300 a year, three to a robot. This is the contact under the robot's tail on which a charging dock presses. The robot backs over the dock, and a sprung contact slides on from the rear, its tip up to 1.5 mm above the running face before it arrives.

Charging takes 5 A at 48 V. The strips lie side by side at 28 mm pitch on an insulating plate 130 long, and need at least 6 mm between them. Each is held by two M4 studs, 40 mm either side of its middle, which also carry the current up through the plate. Nothing may stand out of the running face. Rain, road salt and daily rubbing.

The contact must slide on without catching, and the surface must still conduct after a winter outdoors. I use 3 mm copper with 10 µm of nickel, which keeps the face from tarnishing.

The strip is 20 mm wide, so neighbours at 28 mm pitch stay 8 mm apart, and 120 mm long, within the 130 of the plate. Its 60 mm² is far more than 5 A needs; width and length are there for docking error.

Each end has a ramp, 8 mm long and 2 mm high, on the running side, which takes in a tip that stands 1.5 mm high. Ramping both ends means that the strip can't be fitted the wrong way round. Two 4 mm holes take clinch studs with flush heads, so the face stays smooth. The outline is laser-cut with 4 mm corners.

CAD program (CadQuery, mm):

```python
"""Charging strip."""

import cadquery as cq

CONTACT_W = 20
CONTACT_L = 120
CONTACT_T = 3
CONTACT_RAMP = (8, 2)  # the dock's sprung contacts ride up it
CONTACT_SCREW = 40
STUD_D = 4


def make_charging_strip():
    strip = (
        cq.Workplane("XY")
        .box(CONTACT_W, CONTACT_L, CONTACT_T, centered=(True, True, False))
        .edges("|Z")
        .fillet(4)
        .faces(">Z")
        .workplane(origin=(0, 0, 0))
        .pushPoints([(0, CONTACT_SCREW), (0, -CONTACT_SCREW)])
        .hole(STUD_D)
    )
    ramp = (
        cq.Workplane("YZ")
        .polyline([
            (CONTACT_L / 2 - CONTACT_RAMP[0], 0),
            (CONTACT_L / 2, 0),
            (CONTACT_L / 2, CONTACT_RAMP[1]),
        ])
        .close()
        .extrude(CONTACT_W / 2, both=True)
    )
    return strip.cut(ramp).cut(ramp.mirror("XZ"))


result = make_charging_strip()
```
